Job: the cross handle that a rigger pushes round to tighten a beam clamp.

- It slides through a 10.5 mm hole across a 25 mm round sleeve.
- With one end against the sleeve, a hand at the other end pushing with 200 N must give 20 Nm about the sleeve's axis.
- It must slide back at least 50 mm to get past obstacles, and never come out.
- Each end carries a stop collar, 18 mm across and 8 mm long, with a 9.97 mm bore that opens to 12.4 mm at its outer face. The collars go on after the bar is through the sleeve, and must stay on for good.
- No lasting bend from the hand force.
- Outdoor use, 3,000 a year.

To give 20 Nm from 200 N, the hand needs 100 mm of lever. The bar has 92 mm from one collar to the crank's corner and 23 mm more to the other collar. With the first collar against the sleeve, the second begins 100 mm from the sleeve's axis.

The rod is 10 mm bright C45, so the sleeve's hole and the collars fit it without any turning. At the sleeve's face the hand force bends it with 200 × 88 = 17.6 Nm, or 17,600 / 98 = 180 MPa.

The crank is 25° on a 30 mm radius. It ends the slide on that side, after about 65 mm of travel.

A conical punch, 6 mm across, spreads each end to 12.4 mm in its collar's countersink. That locks the press fit without a thread or weld. The bar is blackened, because paint would scrape off in the hole.

The model, in CadQuery:

```python
"""Tommy bar."""

import math

import cadquery as cq

BAR_D, BAR_LONG, BAR_SHORT = 10, 92, 23  # from each collar to the crank
CRANK_ANGLE, CRANK_R = 25, 30
COLLAR_L = 8
BAR_FLARE = 1.2
PUNCH_D = 6


def polar(length, angle):
    a = math.radians(angle)
    return cq.Vector(length * math.cos(a), length * math.sin(a), 0)


BAR_CRANK = cq.Vector(BAR_LONG, 0, 0)
BAR_TIP = BAR_CRANK + polar(BAR_SHORT, -CRANK_ANGLE)
BAR_ENDS = (
    cq.Plane(origin=(0, 0, 0), xDir=(0, 0, 1), normal=(-1, 0, 0)),
    cq.Plane(origin=BAR_TIP, xDir=(0, 0, 1), normal=polar(1, -CRANK_ANGLE)),
)


def make_bar_blank():
    """The tommy bar before its ends are peened."""
    tangent = CRANK_R * math.tan(math.radians(CRANK_ANGLE / 2))
    bend_end = BAR_CRANK + polar(tangent, -CRANK_ANGLE)
    path = (
        cq.Workplane("XY")
        .lineTo(BAR_LONG - tangent, 0)
        .tangentArcPoint(bend_end.toTuple(), relative=False)
        .lineTo(BAR_TIP.x, BAR_TIP.y)
        .wire()
    )
    bar = cq.Workplane("YZ").circle(BAR_D / 2).sweep(path)
    for end in BAR_ENDS:
        bar = bar.union(cq.Workplane(end).circle(BAR_D / 2).extrude(COLLAR_L))
    return bar


flare = cq.Solid.makeCone(
    BAR_D / 2, BAR_D / 2 + BAR_FLARE, BAR_FLARE, pnt=cq.Vector(0, 0, COLLAR_L - BAR_FLARE)
)
punch = cq.Solid.makeCone(
    0, PUNCH_D / 2, PUNCH_D / 2, pnt=cq.Vector(0, 0, COLLAR_L - PUNCH_D / 2)
)

bar = make_bar_blank()
for end in BAR_ENDS:  # a punch spreads each end into its collar
    bar = bar.union(cq.Workplane(obj=flare.moved(end.location)))
    bar = bar.cut(cq.Workplane(obj=punch.moved(end.location)))

result = bar
```
